Server rails in a two-post rack stand out behind the posts. This part ties a rail to the post's back face and takes up the post's depth.

Datum: the rail's outer face, the post's back face and mid-unit.

- Post: M5 threads 7.85 mm outboard, at mid-height and 15.875 mm above and below. The upper and lower ones are used.
- Rail: two M5 screws point outboard, 9.5 mm above and below mid-height. They can stand 111, 143 or 219 mm behind the post's front.
- Any post from 20 to 200 mm deep must be gripped; the full load applies only on posts 76.2 and 152.4 mm deep.
- Worst load, on a 76.2 mm post: the rail's screws press down with 300 N, 34.8 mm behind the datum. Factor 1.5 on yield.
- Height at most 44.45 mm.
- The same part fits left and right rails.
- Dry indoor use; 8,000 a year.

Neighbouring screw positions are at most 76 mm apart, so a slot with more travel than that covers every post without a gap. Two slots, 86 mm long and 5.5 mm wide, give an M5 screw 81 mm. They set the length at 102 mm.

The load makes 300 x 34.8 = 10.4 N m at the flange, or 277 N on the upper post screw, 37.7 mm above the flange's lower edge. Its line lies 6.9 mm from the middle of the slotted leg. Over the upper half of the bend, 21.8 mm, 1.9 mm S235 sees 146 MPa against 157 allowed; 1.52 mm would be right at yield. A load test should confirm it.

The shape is symmetric about mid-height, so one stamping die makes all 8,000. The 7 mm post holes end 0.9 mm from the bend and would be pulled out of round if pierced flat, so they are drilled after bending. The parts are small enough to tumble, and are then zinc plated.

The model, in CadQuery:

```python
"""Post bracket."""

import cadquery as cq

PANEL_W, PANEL_H = 482.6, 43.6
HOLE_SPAN = 465.1
HOLE_STEP = 15.875
UNIT_HOLES = (-HOLE_STEP, 0, HOLE_STEP)  # from the middle of a unit
HEAVY_T, HEAVY_R = 1.9, 1.55  # 14 gauge for the post brackets, which carry the overhang
CORNER_R = 2
RAIL_SPAN = 449.4  # over both webs: passes the rack's opening, and leaves 446.4 for a chassis 445 wide
ROW_GAP = 19
ROWS = (-ROW_GAP / 2, ROW_GAP / 2)  # slots, level with the rail's screws
EAR_W, EAR_HOLE_X = (PANEL_W - RAIL_SPAN) / 2, (HOLE_SPAN - RAIL_SPAN) / 2
EAR_SLOT_W = 7
SLOT_W = 5.5
POST_BRACKET_L, POST_SLOTS = 102, [(10, 96)]


def angle(leg_x, leg_y, t, r):
    """Section of a bent sheet, with its heel at the origin."""
    return (
        cq.Workplane("XY")
        .moveTo(r + t, 0)
        .lineTo(leg_x, 0)
        .lineTo(leg_x, t)
        .lineTo(t + r, t)
        .tangentArcPoint((t, t + r), relative=False)
        .lineTo(t, leg_y)
        .lineTo(0, leg_y)
        .lineTo(0, r + t)
        .tangentArcPoint((r + t, 0), relative=False)
        .close()
    )


def bracket(length, slots, t, r):
    """A slotted angle that serves on either side. Origin: the middle of its heel."""
    part = (
        angle(EAR_W, length, t, r)
        .extrude(PANEL_H / 2, both=True)
        .edges("(|Y and >X) or (|X and >Y)")
        .fillet(CORNER_R)
    )
    for start, end in slots:
        part = part.cut(
            cq.Workplane("YZ")
            .pushPoints([((start + end) / 2, z) for z in ROWS])
            .slot2D(end - start, SLOT_W)
            .extrude(t)
        )
    return part


# rack holes, drilled after bending
rack_holes = (
    cq.Workplane("XZ")
    .pushPoints([(EAR_HOLE_X, z) for z in UNIT_HOLES])
    .circle(EAR_SLOT_W / 2)
    .extrude(-HEAVY_T)
)

result = bracket(POST_BRACKET_L, POST_SLOTS, HEAVY_T, HEAVY_R).cut(rack_holes)
```
